Warm copper slowly loses its grip, so the fuse contacts in our 100 A fuse holder need a part that keeps their jaws pressed on the fuse.

Each contact is a U of 1.2 mm copper, 12 mm wide, with outside corners of 2.4 mm radius. Measure from the outer face of its back. The fuse's axis lies 17.5 mm from there, and from 19 mm on the jaws flare outward at 45°. With a fuse in, the jaws' outer faces are 24.6 mm apart; with it out, each moves in about 0.5 mm.

Add 30 N to each jaw, in line with the fuse's axis. The part goes on from behind, over finished silver plating. A terminal bar covers the inside of the back, so keep outside the U.

Housing ribs stand 1 mm behind the back at its middle and 0.9 mm at its ends, and the side walls are 32.8 mm apart. Stay within the contact's 12 mm width. We need 240,000 a year.

The part has to push both jaws inward from outside, with at most 1 mm free behind the contact. A U of 0.8 mm strip straddles the contact and leaves 0.1 to 0.2 mm there.

It is 301 stainless spring steel, cropped and formed from 10 mm strip, then tumbled. At 30 N a leg, the back sees 30 × 17.9 / 1.07 = 500 MPa, about half the yield of hard-rolled 301. Strip that hard can crack in a tight bend, so the inside radius is 3.2 mm, four thicknesses.

The wide corners start the legs 1.1 mm off the jaws. The legs then lean in 5° and touch only at a rounded crest, 17.5 mm from the contact's back, so the push passes through the fuse's axis. Beyond the crest the tips turn out 20°, which keeps their edges off the silver. They can't lead the spring on by themselves: unloaded they stand 21 mm apart, and would butt on the corners of the 24.6 mm wide contact and scrape them. A fitting tool has to spread the crests to 25 mm first, and let go once the back is home.

The shape is drawn as fitted, but with each crest 0.15 mm inside the jaw's outer face. The load bends the back too: formed flat, its ends would move 30 × 17.9 × 10.2² / (2 × 190,000 × 0.427) = 0.34 mm rearward, and the ribs leave them 0.1 mm. So the back is formed as a bow, its ends 0.34 mm nearer the fuse than its middle, and the load flattens it.

The bow brings each crest in by 1.2 mm. Each corner is also bent 3.2° further, which adds 14.3 × tan 3.2° = 0.8 mm, measured from the corner's centre. With the 0.15 mm that makes 2.15 mm, and at 14 N/mm a leg it gives the 30 N.

The model, in OpenSCAD:

```openscad
// Backing spring.

$fn = 96;

FUSE_D = 22.2;
FUSE_R = FUSE_D / 2;
CRADLE_R = 13;
TAIL_T = 3;
CLIP_T = 1.2;
REACH = CRADLE_R + 0.3 + TAIL_T + CLIP_T;  // from the fuse's axis to a clip's back
SPRING_T = 0.8;
SPRING_W = 10;
SPRING_R = 3.2;
SPRING_LEAN = 5;
SPRING_BITE = 0.15;

// One side of a bent strip, off to the left of its middle line, as a list of points.
function side(thickness, off, at, heading, steps, i = 0) =
    i == len(steps) ? [at] :
    let (
        flat = steps[i][0],
        angle = steps[i][1],
        turn = sign(angle),
        r = steps[i][2] + thickness / 2 - off * turn,
        bend = at + flat * [cos(heading), sin(heading)],
        centre = bend + turn * r * [-sin(heading), cos(heading)],
        n = ceil(abs(angle) * $fn / 360),
        way = heading + angle,
        end = centre + turn * r * [sin(way), -cos(way)]
    )
    concat(
        [at],
        angle == 0 ? [] : [
            for (k = [0 : n - 1])
                let (a = heading + angle * k / n)
                centre + turn * r * [sin(a), -cos(a)]
        ],
        side(thickness, off, end, way, steps, i + 1)
    );

// Section of a bent strip. Each step is a flat and the bend after it: length, degrees to the left, inside radius.
module strip(thickness, start, heading, steps) {
    left = [-sin(heading), cos(heading)] * thickness / 2;
    outer = side(thickness, -thickness / 2, start - left, heading, steps);
    inner = side(thickness, thickness / 2, start + left, heading, steps);
    polygon(concat(outer, [for (i = [len(inner) - 1 : -1 : 0]) inner[i]]));
}

// A leg that leans by lean between two bends of these middle radii: its length, and how far it steps aside.
function slant(rise, lean, first, second) =
    let (length = (rise - (first + second) * sin(lean)) / cos(lean))
    [length, length * sin(lean)];

function spring_steps() =
    let (
        middle = SPRING_R + SPRING_T / 2,
        leg_aside = slant(REACH - SPRING_R, SPRING_LEAN, middle, middle),
        leg = leg_aside[0],
        aside = leg_aside[1],
        back = FUSE_R + CLIP_T - SPRING_BITE + SPRING_R + SPRING_T + aside - 2 * middle * cos(SPRING_LEAN)
    )
    [[back, 90 + SPRING_LEAN, SPRING_R], [leg, -SPRING_LEAN - 20, SPRING_R], [1, 0, 0]];

module half_section() {
    strip(SPRING_T, [0, -SPRING_T / 2], 0, spring_steps());
}

module spring() {
    linear_extrude(height = SPRING_W, center = true)
        union() {
            half_section();
            mirror([1, 0]) half_section();
        }
}

spring();
```
